This post carries one end of the tilting housing of an ankle exerciser and locks its slope. Datum: middle of the post's foot, z up, y outward.

- It stands on a 4 mm base plate, within a 50 mm circle. A second post 150 mm away shares the hinge pin (9.92 mm), so the bores must line up.
- The pin crosses along y at z = 151. Its retaining clip starts at y = 13.25, and a bush flange turns at y = -13.5.
- A locking plate, 3 mm thick with its outer face at y = -14.5, swings within 70 mm of the pin.
- An index plunger, M16 x 1.5 with 26 mm of thread, enters that plate 60 mm under the pin.
- An M6 x 35 stop screw with 11 mm of plain shank enters it 36 mm under the pin.
- An M4 earth screw goes on the outside.
- Above the pin, stay within 22 mm of it.

The lock sees up to 1,670 N fore and aft, 100 N m about the pin. Indoor use, wiped down. We need 250 a year.

The clip and the bush flange leave 26.75 mm along the pin, so the top 90 mm gets two flats 26 mm apart. They reach 76 mm below the pin and clear the swinging plate. The same 26 mm gives the plunger its full thread.

I turn the post from 6061-T6 bar, 32 mm across and flared to 42 at the foot, then mill the flats. A 19 mm bore lightens it from below but stops at 74 mm, so the metal round the plunger stays solid. If this post takes all 100 N m, the section through the plunger's hole sees 100,000/2,580 = 39 MPa.

Three M5 threads on a 29 mm circle hold the foot from below; the worst screw pulls about 2.2 kN. Two 4 mm dowels line up the hinge bore with the other post's. The stop screw's hole is opened to 6.5 mm for its first 13 mm, for the plain shank. The earth screw's thread lies 18 mm below the pin. Powder coat finishes the outside, except for the foot's underside and a 12 mm circle round the earth screw. Both are masked, because the earth lead needs bare metal under its lug and on through the foot to the base plate. The plate is painted too, so it must be masked over the same 42 mm circle under this foot.

The model, in OpenSCAD:

```openscad
// Lock post.

$fn = 96;
eps = 0.01;

PIN_AT = [-26, 165];  // posture pin, x and z over the floor
BASE_T = 4;
BASE_Z = 10;
POST_D = 32;
POST_FOOT_D = 42;
POST_FLARE = 45;
POST_OVER = 14;
POST_CHAMFER = 2;
POST_FLATS = 26;
POST_FLAT_L = 90;
POST_PCD = 29;
POST_TAP = 10;
POST_BORE = 19;
LOCK_POST_BORE_L = 74;
DOWEL_D = 4;
DOWEL_PRESS = 3.98;
DOWEL_DEEP = 8;
STOP_CLEAR = 6.5;  // for the stop screw's plain shank
STOP_CLEAR_L = 13;
POST_BOND = 18;
BOND_TAP = 11;
LOCK_R = 60;
STOP_R = 36;
PIN_D = 10;
PLUNGER_D = 16;  // body's thread
DOWELS = [for (side = [-1, 1]) [0, side * POST_PCD / 2]];
POST_PIN = PIN_AT[1] - BASE_Z - BASE_T;
POST_H = POST_PIN + POST_OVER;
PIN_LEAD_IN = 0.8;


// hole through both flats at height z
module cross_hole(d, z)
    translate([0, 0, z])
        rotate([90, 0, 0])
            cylinder(d = d, h = POST_FLATS + 2 * eps, center = true);

// blind hole from the +y flat at height z
module flat_hole(d, depth, z)
    translate([0, POST_FLATS / 2 + eps, z])
        rotate([90, 0, 0])
            cylinder(d = d, h = depth + eps);

module dowel_hole()
    rotate_extrude()
        polygon([
            [0, -eps],
            [DOWEL_PRESS / 2, -eps],
            [DOWEL_PRESS / 2, DOWEL_DEEP],
            [0, DOWEL_DEEP + 0.3 * DOWEL_D]
        ]);

module pin_hole() {
    cross_hole(PIN_D, POST_PIN);
    for (a = [-90, 90])
        translate([0, 0, POST_PIN])
            rotate([a, 0, 0])
                translate([0, 0, POST_FLATS / 2 - PIN_LEAD_IN])
                    cylinder(r1 = PIN_D / 2, r2 = PIN_D / 2 + PIN_LEAD_IN + eps, h = PIN_LEAD_IN + eps);
}

module post_body(hollow)
    difference() {
        rotate_extrude()
            polygon([
                [0, 0],
                [POST_FOOT_D / 2, 0],
                [POST_D / 2, POST_FLARE],
                [POST_D / 2, POST_H - POST_CHAMFER],
                [POST_D / 2 - POST_CHAMFER, POST_H],
                [0, POST_H]
            ]);
        for (a = [0, 180])
            rotate([0, 0, a])
                translate([-POST_D / 2, POST_FLATS / 2, POST_H - POST_FLAT_L])
                    cube([POST_D, POST_FLATS, POST_FLAT_L + eps]);
        translate([0, 0, -eps])
            cylinder(d = POST_BORE, h = hollow + eps);
        for (a = [0, 120, 240])
            rotate([0, 0, a])
                translate([POST_PCD / 2, 0, -eps])
                    cylinder(d = 5, h = POST_TAP + eps);
        for (p = DOWELS)
            translate(p)
                dowel_hole();
        pin_hole();
    }


difference() {
    post_body(LOCK_POST_BORE_L);
    cross_hole(PLUNGER_D, POST_PIN - LOCK_R);  // M16 x 1.5
    cross_hole(6, POST_PIN - STOP_R);
    flat_hole(STOP_CLEAR, STOP_CLEAR_L, POST_PIN - STOP_R);
    flat_hole(4, BOND_TAP, POST_PIN - POST_BOND);
}
```
